- Ties a stand's leg to a collar on its central tube, and folds with the leg.
- Pivots: a 3 mm rivet at each end, 151 mm apart. The rivets are 18 mm long and are headed over 16 mm.
- Each rivet also passes through a pair of lugs, 13.2 mm over both, which stand inside the brace's width.
- In use the brace slopes 16° down from the collar; folded, it hangs 86° down. The collar's lugs reach it from above.
- Against the leg it swings from 44° to 3°. All the lugs end in a radius of 3.5 mm about their rivets.
- Load: about 90 N of pull when someone leans on the stand.
- Outdoors, handled often, kept light.
- 150,000 a year. The shop can't punch profiles.

Two side walls must straddle the lugs, and a web must join them: an open channel, extruded in 6063-T6 aluminium. It is 16 mm wide to suit the rivets, 7 mm high and 1.2 mm thick. That leaves 13.6 mm inside, or 0.2 mm beside each lug.

The load is small. At a rivet hole the two walls keep 2 × 1.2 × 3.9 = 9.4 mm², so 90 N gives about 10 MPa.

The lugs reach 3.5 mm from the rivets' centres, but the web's inner face lies only 2.3 mm away, so a whole web would strike them. It is milled away to 7 mm inward of each rivet, with 2.2 mm corners left by the cutter. The ends are rounded about the rivets, and the holes are 3.1 mm so that the joints turn freely.

Each piece is sawn to 158 mm, milled, drilled, tumbled to take off burrs, and anodised. Three shallow grooves run along the web.

The model, in OpenSCAD:

```openscad
// Brace.

$fn = 96;

BRACE_L = 151;
BRACE_W = 16;
BRACE_H = 7;
BRACE_WALL = 1.2;
BRACE_NOTCH = 7;
NOTCH_R = 2.2;
BRACE_GROOVES = 3;
GROOVE_PITCH = 3.6;
GROOVE_W = 0.8;
GROOVE_DEPTH = 0.25;
RIVET_D = 3;

EDGE_R = 0.4;
eps = 0.01;

module rounded_rect(size, r) {
    offset(r = r)
        square([size[0] - 2 * r, size[1] - 2 * r], center = true);
}

// Bar along X with its long edges rounded
module bar(l, w, h) {
    rotate([90, 0, 90])
        linear_extrude(l, center = true)
            rounded_rect([w, h], EDGE_R);
}

module channel() {
    translate([0, 0, -BRACE_WALL])
        bar(BRACE_L + BRACE_H + 2 * eps, BRACE_W - 2 * BRACE_WALL, BRACE_H);
}

module grooves() {
    for (i = [0 : BRACE_GROOVES - 1])
        translate([0, (i - (BRACE_GROOVES - 1) / 2) * GROOVE_PITCH, BRACE_H / 2])
            cube([BRACE_L + BRACE_H + 2 * eps, GROOVE_W, 2 * GROOVE_DEPTH], center = true);
}

// Side view with round ends and rivet holes
module profile() {
    rotate([90, 0, 0])
        linear_extrude(2 * BRACE_W, center = true)
            difference() {
                hull()
                    for (x = [-BRACE_L / 2, BRACE_L / 2])
                        translate([x, 0]) circle(d = BRACE_H);
                rivet_holes();
            }
}

module rivet_holes() {
    for (x = [-BRACE_L / 2, BRACE_L / 2])
        translate([x, 0]) circle(r = RIVET_D / 2 + 0.05);
}

module notches() {
    for (x = [-BRACE_L / 2, BRACE_L / 2])
        translate([x, 0, 0])
            linear_extrude(BRACE_H)
                rounded_rect([2 * BRACE_NOTCH, BRACE_W - 2 * BRACE_WALL], NOTCH_R);
}

module brace() {
    difference() {
        intersection() {
            bar(BRACE_L + BRACE_H, BRACE_W, BRACE_H);
            profile();
        }
        channel();
        grooves();
        notches();
    }
}

brace();
```
